- Status light on each front corner of a robot, to be seen from ahead and from the side.
- Window in the cover: 15 mm wide, 96 high, corners R7, measured at the wall's inside. It faces 49 degrees outward from straight ahead. Its rear edge is bevelled at about 41 degrees for the mould's slide, so at the outer face it is about 18 wide. The wall is 3 mm thick, leans 2 degrees and is rounded at about R98 round an upright axis. Datum: the middle of the 15 by 96, at the outer face.
- The light comes from a board 112 by 16 by 1.6 mm with six LEDs. It has two 2.4 mm holes, 52 mm above and below the datum, for 2.2 x 6.5 tapping screws from behind.
- It should look like one bar, not six dots.
- Corners get bumped. Fitted from inside.
- 2,000 a year.

Polycarbonate passes light, survives bumps and holds a tapping screw, so one moulding can be lens, frame and board mount. It must be a light-diffusing grade: through a clear one the LEDs would show as dots, and the cover would hide them from straight ahead and from the side.

The lens is a hollow shell, 2 mm thick in front, that follows the corner's curve and stands 0.5 proud. It is visible from both sides because it scatters the light and faces between them: its 14 mm of width look 9 wide from ahead and 11 from the side. The board sits 15.6 behind the cover's face, which leaves 14 mm of air before the lens for the LEDs' beams to spread and merge. How even it looks is to be tested.

The board's screws lie 52 from the middle, beyond the window's half height of 48. So the bonding flange behind the wall is 113 tall and 25 wide, and two bosses grow from it. Their holes taper from 1.8 to 1.65 and are 5.8 deep; the screw reaches in 4.9. The sides have 1 degree of draft and 0.3 to 0.5 of gap to the window. Along the window's bevelled edge the gap opens from 0.6 at the wall's inside to about 3 at its face; the flange closes it from behind.

The part in CadQuery (millimetres):

```python
"""Front light guide. z points out of the cover and y up; the origin lies on the axis of the wall's curve, so the brief's datum is at z = 97.6."""

import math
import cadquery as cq

CORNER_R = 100
SHELL_Z, SHELL_T, LEAN = 46, 3, 2
FRONT_LIGHT_Z = 114
FRONT_LIGHT_W = 15
FRONT_LIGHT_H = 96
FRONT_LIGHT_SEAT = 82
LIGHT_SCREWS = 52
SETTING = 0.2  # gap round the lens where its draft starts, behind the wall; it widens toward the face
TRIM_T = 2
SIDES = (-1, 1)


def tan(degrees):
    return math.tan(math.radians(degrees))


def turned(profile):
    """A solid of revolution about z from (radius, z) points."""
    return cq.Workplane("XZ").polyline(profile).close().revolve(360, (0, 0, 0), (0, 1, 0))


def drafted(w, h, r, z0, z1, draft=0):
    """A rounded rectangle at z0, drawn to z1 and narrowing on the way."""
    outline = cq.Sketch().rect(w, h).vertices().fillet(r)
    plane = cq.Workplane("XY", origin=(0, 0, z0)).placeSketch(outline)
    return plane.extrude(z1 - z0, taper=draft) if draft else plane.extrude(z1 - z0)


def leaning(z):
    """How far the wall has leant in at that height."""
    return (z - SHELL_Z) * tan(LEAN)


FRONT_LIGHT_R = FRONT_LIGHT_W / 2 - 0.5


def window(grow, z0, z1, draft=0):
    return drafted(FRONT_LIGHT_W + 2 * grow, FRONT_LIGHT_H + 2 * grow, FRONT_LIGHT_R + grow, z0, z1, draft)


def behind(inset):
    """What lies more than inset behind the skin at the window, in that window's frame."""
    r = lambda y: CORNER_R - inset - leaning(FRONT_LIGHT_Z + y)
    return (
        cq.Workplane("XY")
        .polyline([(0, -100), (r(-100), -100), (r(100), 100), (0, 100)])
        .close()
        .revolve(360, (0, 0, 0), (0, 1, 0))
    )


def flange(w, h, r):
    """The rim by which a part is bonded to the inside of the wall."""
    return drafted(w, h, r, CORNER_R - 45, CORNER_R).intersect(behind(SHELL_T)).cut(behind(SHELL_T + TRIM_T))


seat = FRONT_LIGHT_SEAT
screws = [(0, side * LIGHT_SCREWS) for side in SIDES]

face = CORNER_R - leaning(FRONT_LIGHT_Z)
span = (FRONT_LIGHT_W + 10, 2 * LIGHT_SCREWS + 9)

lens = window(-SETTING, face - 14, face + 5, 1).intersect(behind(-0.5)).cut(behind(SHELL_T + 1))
lens_hollow = window(-SETTING - TRIM_T, face - 20, face + 5, 1).intersect(behind(TRIM_T - 0.5))
post = turned([(0, seat), (2.5, seat), (2.5 + 30 * tan(1), seat + 30), (0, seat + 30)])
screw_hole = turned([(0, seat), (1.8 / 2, seat), (1.65 / 2, seat + 5.8), (0, seat + 5.8)])

result = lens.union(flange(*span, 5)).cut(lens_hollow)
for x, y in screws:
    result = result.union(post.translate((x, y, 0)).intersect(behind(SHELL_T + 1)))
    result = result.cut(screw_hole.translate((x, y, 0)))
```
